Slack chain strands in a conveyor's side rail can sag onto its steel floor. Design something for them to run on.

The floor is 2,233 mm long. Measured from the rail's outer face, it is flat from 6 to 80 mm. The chains' lower edges run 4.6 mm above it, in rows at 32 and 54 mm. Six M4 screws come through the floor at 71 mm; from the rail's near end they are at 112.3, 366.3, 1,001.3, 1,356.9, 1,737.9 and 2,118.9 mm. The floor also has a window, 52 x 196 mm, centred at 43 mm across and 620.3 mm along, which must stay open for other chains.

Chain speed is 0.28 m/s, with light oil and cardboard dust, at 5 to 35 °C. We need 100 a year.

Oiled chain at 0.28 m/s calls for a plastic that slides well and doesn't swell in oil, so I choose acetal. At 3 mm thick it leaves 1.6 mm under a taut chain, and a slack strand touches it before it can reach the steel.

The strip is 70 mm wide, from 8 to 78 mm, clear of the rail's bend. It is laser cut in one piece, with the window repeated in it, so there are no joints for a link to catch.

Acetal grows more than steel. Over 15 °C each half gains about 1,113 x 0.000098 x 15 = 1.6 mm on the rail. The strip therefore stops 3 mm short of each end, and its screw holes are slots that give 3 mm each way. The screws are left just snug.

The model, in CadQuery:

```python
"""Wear strip. x runs from the rail's outer face and z up from its floor; y = 0 lies 2 mm before the rail's near end."""

import cadquery as cq

CHAIN_PITCH = 12.7
WIDTH, PER_BAY = 900, 9
PITCH, MID_PITCH = 10 * CHAIN_PITCH, 8 * CHAIN_PITCH
BAY = (PER_BAY - 1) * PITCH + MID_PITCH
LENGTH, SIDE = 2 * BAY, WIDTH / 2
BAY_ROLLERS = [MID_PITCH / 2 + i * PITCH for i in range(PER_BAY)]
ROLLER_Y = [start + y for start in (0, BAY) for y in BAY_ROLLERS]
BEHIND = {n: y + PITCH / 2 for n, y in enumerate(ROLLER_Y, 1)}  # half a pitch behind roller n
RAIL_T = 3
CAP_T = 2
CAP_R = 2
STRIP_X, STRIP_W, STRIP_T, STRIP_FLOAT = 8, 70, 3, 3  # wear strip under the chains, with room to expand each way
END_GAP = 3
FIRST_ROW = 29
ROW_PITCH = 22
AXLE_X = -SIDE + RAIL_T
ROWS = [FIRST_ROW - END_GAP, FIRST_ROW - END_GAP + ROW_PITCH]
OUTER_X, INNER_X = [AXLE_X + END_GAP + row for row in ROWS]
DRIVEN = 5
MOTOR_Y = BEHIND[DRIVEN]
WINDOW_W, WINDOW_LEN = 52, 196  # for the drive chains and their ISO 606 connecting links
SMALL_HOLE = 4.5
STRIP_SCREW_X = 71
STRIP_SCREW_Y = [BEHIND[n] for n in (1, 3, 8, 11, 14, 17)]
WINDOW_X = (OUTER_X + INNER_X) / 2 + SIDE

window = (
    cq.Workplane("XY")
    .center(WINDOW_X, MOTOR_Y)
    .rect(WINDOW_W, WINDOW_LEN)
    .extrude(STRIP_T)
    .edges("|Z")
    .fillet(RAIL_T)
)

screw_slots = (
    cq.Workplane("XY")
    .pushPoints([(STRIP_SCREW_X, y) for y in STRIP_SCREW_Y])
    .slot2D(2 * STRIP_FLOAT + SMALL_HOLE, SMALL_HOLE, 90)
    .extrude(STRIP_T)
)

strip = (
    cq.Workplane("XY", origin=(STRIP_X, CAP_T + STRIP_FLOAT, 0))
    .box(STRIP_W, LENGTH - CAP_T - 2 * STRIP_FLOAT, STRIP_T, centered=False)
    .edges("|Z")
    .fillet(CAP_R)
    .cut(window)
    .cut(screw_slots)
)

result = strip
```
